- Closes the rear of an inclined cleated conveyor, where the belt returns downward, so that nobody can touch the cleats.
- Datum: the head shaft's axis for lengths, and the underside of the belt's carrying run for depths.
- Two side sheets, 213 mm apart over their outsides, end 103 mm deep. The returning cleats reach 96 mm.
- Each sheet has four M5 studs pointing outward by 10 mm, at 240, 470, 700 and 870 mm, 92 mm deep.
- The cover runs from near the head, at about 65 mm, to the sheets' lower end at 1,001 mm.
- A removable lid laps over its lower end and is screwed to it with two M4 screws, 140 mm apart, at 988 mm. Their far side can't be reached.
- It must come off without removing the side sheets. Small, oily parts; 20 a year.

The cover has to come off backward while the studs point sideways. Each stud therefore gets a folded tab outside the side sheet, with a slot open at its end. With the lid off and the nuts slackened, the whole cover slides straight on or off.

It is one piece of 2 mm stainless 304, laser cut and folded. The flat web is 935 mm long, 209 mm wide between the bends, and lies 105 mm deep. That is 2 mm behind the side sheets' edges and 9 mm clear of the cleats. The eight tabs are 30 mm wide. Separate tabs are enough, since the side sheets already close the sides.

The lid's screws can't be held from inside, so two self-clinching M4 nuts are pressed into 5.4 mm holes. They must be the hardened kind made for stainless sheet, since ordinary ones are too soft to clinch in 304. The holes are drilled in a jig for a close fit.

The model, in CadQuery:

```python
"""Elevator back."""

import math

import cadquery as cq

CLINCH = {3: 4.2, 4: 5.4}                       # holes for self-clinching nuts
SHEET, BEND = 2, 2                              # stainless sheet and its inside radius
NARROW = 104.5
SIDE_BACK = -103
SIDE_END = 1001
BACK_COVER, BACK_TABS, BACK_TAB, STUD_Z = 66, (240, 470, 700, 870), 30, -92   # a cover shuts in the cleats' return run from there down
LID_START = 975
LID_HOLES = (-70, 70)
SIDE_X = NARROW + SHEET                         # outside of the elevator's sheets
CLEAR = {3: 3.4, 4: 4.5, 5: 5.5, 6: 6.6, 8: 9, 10: 11}

BACK_Z = SIDE_BACK - BEND
LID_BOLTS = [(x, (LID_START + SIDE_END) / 2) for x in LID_HOLES]

x = SIDE_X - BEND
web = (
    cq.Workplane("XY", origin=(0, 0, BACK_Z - SHEET))
    .moveTo(0, (BACK_COVER + SIDE_END) / 2)
    .rect(2 * x, SIDE_END - BACK_COVER)
    .pushPoints(LID_BOLTS)
    .circle(CLINCH[4] / 2)
    .extrude(SHEET)
)

# its slotted tabs slide onto studs in the side sheets
outer = BEND + SHEET
c = math.cos(math.radians(45))
tab = (
    cq.Workplane("XZ")
    .moveTo(x, BACK_Z - SHEET)
    .threePointArc((x + outer * c, SIDE_BACK - outer * c), (x + outer, SIDE_BACK))
    .lineTo(x + outer, SIDE_BACK + 20)
    .lineTo(x + BEND, SIDE_BACK + 20)
    .lineTo(x + BEND, SIDE_BACK)
    .threePointArc((x + BEND * c, SIDE_BACK - BEND * c), (x, BACK_Z))
    .close()
    .extrude(BACK_TAB / 2, both=True)
)
slot = (
    cq.Workplane("YZ", origin=(SIDE_X, 0, STUD_Z + 10))
    .slot2D(20 + CLEAR[5], CLEAR[5], 90)
    .extrude(SHEET)
)
tab = tab.cut(slot)

result = web
for side in (tab, tab.mirror("YZ")):
    for y in BACK_TABS:
        result = result.union(side.translate((0, y, 0)))
```
